Big shoulder armour gives a toy boxing robot its look and hides the screw that holds its carrier on the arm. Positions are from the arm's hinge, outward and up. The armour sits on a carrier that moves with the arm: a box from 5.6 mm inboard to 20 mm out, 21 mm wide fore and aft, with a roof 11.5 mm up that is flat to 14.5 mm out and slopes from there to 19.2 mm out, 6 mm up. The roof has four slots, at 5.1 to 9.3 and 11.9 to 16.1 mm out, each from 6.4 to 8.05 mm off the middle, with a ledge 5 mm up on their outer side. Inboard, the torso's collar, 27 mm wide, reaches to 6.4 mm from the hinge and up to 5.6 mm below it, and must stay clear as the arm swings 60 degrees. A hand should be able to pull the armour off and press it back without damage. Yearly quantity: 400,000, and one shape fits both shoulders.

Fitting both shoulders means that front and back must be mirror images. The armour is a 1.2 mm ABS shell, about 45 mm long and 54 mm wide, with flared sides and two raised ridges on top. Its inboard side is cut open so that collar and carrier pass through.

Four tabs, 1 mm thick and 4 mm wide, go down through the slots and catch under the ledges with 0.5 mm barbs. They bend over about 6.7 mm, so the strain is 1.5 × 1 × 0.5 / 6.7² = 1.7 %, which ABS stands repeatedly. The barbs' backs slope, so a pull releases them instead of breaking them; I expect about 20 N straight up, to be tested.

Two rails rest on the carrier's roof. The tip overhangs by 15 mm, so two ribs inside bear on the carrier's outer wall and take a push there. Lifting the tip is the weak direction: about 4 N may unclip it.

CAD program (FreeCAD, mm):

```python
"""Shoulder armour."""

import math
import FreeCAD as App
import Part
from FreeCAD import Vector

SKIN = 1.2
CORE_DRAFT = 0.6
RIB_DRAFT = 0.55
CARRIER_OUTLINE, CARRIER_HALF = [(-5.6, -7), (20, -7), (19.2, 6, 2), (14.5, 11.5, 2), (-3.4, 11.5, 1.8)], 10.5
ARMOUR_LINE = [(-14.2, -30), (45, -30), (45, -19.5), (16, 13.3, 8), (-2.8, 12.7, 6.5)]
ARMOUR_HEM = [(-20, -10.5), (-8.6, -11.5, 3), (3.4, -28.5, 3), (16.5, -5, 7), (26, -6.8, 20), (34.4, -9.6), (50, -9.6)]
ARMOUR_TIP_X = 35.3
ARMOUR_PLAN = [(-30, 40), (24, 40), (24, 21), (ARMOUR_TIP_X, 13.6, 7)]
ARMOUR_HALF, ARMOUR_FLARE_X, ARMOUR_FLARE_Z = 22.9, 0.27, 0.17
TABS_X, TAB_Y, TAB_THICKNESS, TAB_CATCH_Z = ((5.2, 9.2), (12, 16)), 8, 1, 5  # two pairs, to suit the carrier's slots: the armour pulls off with about 20 N, or with 4 N at its tip
TAB_BARB, TAB_BACK_ANGLE, ARMOUR_STOP_Y, ARMOUR_RAIL_X = 0.5, 55, 5, 1.8
RIDGE_Y, RIDGE_X, RIDGE_WIDTH = 8, (3, 26.4), 2.6


def tan(angle):
    return math.tan(math.radians(angle))


def top(z):
    return App.Placement(Vector(0, 0, z), App.Rotation())


def front(y):
    """Sketched in x and z, looking out toward -y."""
    return App.Placement(Vector(0, y, 0), App.Rotation(Vector(1, 0, 0), 90))


def side(x):
    """Sketched in y and z, looking out toward +x."""
    return App.Placement(Vector(x, 0, 0), App.Rotation(Vector(1, 1, 1), 120))


def flipped(corners):
    return [(-c[0], *c[1:]) for c in reversed(corners)]


def both(corners):
    """A symmetric outline from its right half."""
    return corners + flipped(corners)


def oblong(u0, u1, v0, v1, r=0):
    return [(u0, v0, r), (u1, v0, r), (u1, v1, r), (u0, v1, r)]


def centred(at, half_u, half_v, r=0):
    return oblong(at[0] - half_u, at[0] + half_u, at[1] - half_v, at[1] + half_v, r)


def sketch(corners, inset=0, height=0):
    """An outline of corners (u, v) or (u, v, radius), drawn inset inside its lines."""
    points = [Vector(c[0], c[1], height) for c in corners]
    turn = math.copysign(1, sum(a.cross(b).z for a, b in zip(points, points[1:] + points[:1])))
    runs = []
    for k, corner in enumerate(corners):
        u, v = (points[k] - points[k - 1]).normalize(), (points[(k + 1) % len(points)] - points[k]).normalize()
        at = points[k] + Vector(-u.y - v.y, u.x + v.x, 0) * (turn * inset / (1 + u.dot(v)))
        if len(corner) > 2 and corner[2]:
            r, half = max(corner[2] - inset * math.copysign(1, turn * u.cross(v).z), 0.25), math.acos(u.dot(v)) / 2
            runs.append((at - u * (r * math.tan(half)), at + (v - u).normalize() * (r * (1 / math.cos(half) - 1)), at + v * (r * math.tan(half))))
        else:
            runs.append((at,))
    edges = []
    for run, following in zip(runs, runs[1:] + runs[:1]):
        if len(run) > 1:
            edges.append(Part.Arc(*run).toShape())
        edges.append(Part.LineSegment(run[-1], following[0]).toShape())
    return Part.Wire(edges)


def pad(plane, corners, height, draft=0, inset=0):
    """An outline extruded from its plane, narrowing by draft."""
    if draft:
        solid = Part.makeLoft([sketch(corners, inset), sketch(corners, inset + abs(height) * tan(draft), height)], True, True)
    else:
        solid = Part.Face(sketch(corners, inset)).extrude(Vector(0, 0, height))
    solid.Placement = plane
    return solid


def carrier_body(inset=0):
    (x0, hem), (x1, _) = CARRIER_OUTLINE[:2]
    body = pad(front(15), [(x, z - 2 * inset * (z == hem), *r) for x, z, *r in CARRIER_OUTLINE], 30, inset=inset)
    return body.common(pad(top(hem - 2), oblong(x0 - 5, x1 + 5, -CARRIER_HALF, CARRIER_HALF), 25, 1.5, inset))


def armour_body(inset=0):
    body = pad(front(45), ARMOUR_LINE, 90, inset=inset)
    for s in (1, -1):
        normal = Vector(ARMOUR_FLARE_X, s, ARMOUR_FLARE_Z).normalize()
        outside = Part.makeBox(200, 200, 100, Vector(-100, -100, 0))
        outside.Placement = App.Placement(Vector(0, s * ARMOUR_HALF, 0) - normal * inset, App.Rotation(Vector(0, 0, 1), normal))
        body = body.cut(outside)
    edges = [e for e in body.Edges if abs(e.CenterOfMass.y) > 5 and e.CenterOfMass.z > -20 and e.CenterOfMass.x < 40]
    return body.makeFillet(4.5 - inset, edges)


HEM_REGION = [*ARMOUR_HEM, (50, -45), (-20, -45)]
TAB_OUTLINE = [(TAB_Y + y, TAB_CATCH_Z + z) for y, z in (
    (-TAB_THICKNESS, CARRIER_OUTLINE[-1][1] - TAB_CATCH_Z), (0, CARRIER_OUTLINE[-1][1] - TAB_CATCH_Z), (0, 0.1), (TAB_BARB, 0.1 - TAB_BARB / tan(TAB_BACK_ANGLE)), (TAB_BARB, -0.6), (-0.3, -2), (-0.9, -2))]

start, end = RIDGE_X
panels = [oblong(start - 1.4, end + 1.4, -RIDGE_Y - 2, RIDGE_Y + 2, 1), *(oblong(-1.5, 20, s * (RIDGE_Y + 1), s * (RIDGE_Y + 4.2), 1) for s in (1, -1))]
ridges = [oblong(start, end, s * RIDGE_Y - RIDGE_WIDTH / 2, s * RIDGE_Y + RIDGE_WIDTH / 2, 1) for s in (1, -1)]
cogs = [oblong(end, end + 2.8, y - 1, y + 1) for y in (-4.8, -1.6, 1.6, 4.8)]

armour = armour_body()
for rise, outlines in ((1, panels), (2.8, ridges), (0.7, cogs)):
    pads = [pad(top(17), outline, -24, -1.5, 0.4) for outline in outlines]
    crest = pads[0].multiFuse(pads[1:]).removeSplitter()
    crest = crest.common(pad(front(20), [(x, z, *[1.5] * len(r)) for x, z, *r in ARMOUR_LINE], 40, inset=-rise))
    crest = crest.cut(pad(front(20), ARMOUR_LINE, 40, inset=1))
    armour = armour.fuse(crest).removeSplitter()
armour = armour.cut(armour_body(SKIN))
armour = armour.cut(pad(front(45), HEM_REGION, 90))
armour = armour.common(pad(top(20), [*ARMOUR_PLAN, *((x, -y, *r) for x, y, *r in reversed(ARMOUR_PLAN))], -60))
armour = armour.cut(pad(side(-20), both([(22.5, -14), (22.2, -7.4), (17.5, -7.4), (17.2, -3), (CARRIER_HALF + 0.8, -3), (9.2, 20)]), 21.5))  # clears the torso and the carrier

roof = CARRIER_OUTLINE[-1][1]
for s, outline in ((1, TAB_OUTLINE), (-1, flipped(TAB_OUTLINE))):  # rails that seat on the carrier, and four barbed tabs
    armour = armour.fuse(pad(top(roof), oblong(ARMOUR_RAIL_X, TABS_X[1][1] - 0.5, s * (TAB_Y - TAB_THICKNESS - 0.4), s * (TAB_Y + TAB_BARB + 0.6)), 0.8))
    for start, end in TABS_X:
        barbed = pad(side(start), outline, end - start)
        barbed = barbed.common(pad(top(roof), oblong(start, end, -20, 20), TAB_OUTLINE[-1][1] - roof, CORE_DRAFT))
        armour = armour.fuse(barbed)

# ribs that take a push on the tip to the carrier's outer wall
ribs = [pad(top(roof), centred((22, s * ARMOUR_STOP_Y), 5, 0.6), 3 - roof, RIB_DRAFT) for s in (1, -1)]
stops = ribs[0].fuse(ribs[1]).common(armour_body(SKIN / 2)).cut(carrier_body(-0.1))
armour = armour.fuse(stops).removeSplitter()

result = armour
Part.show(result)
```
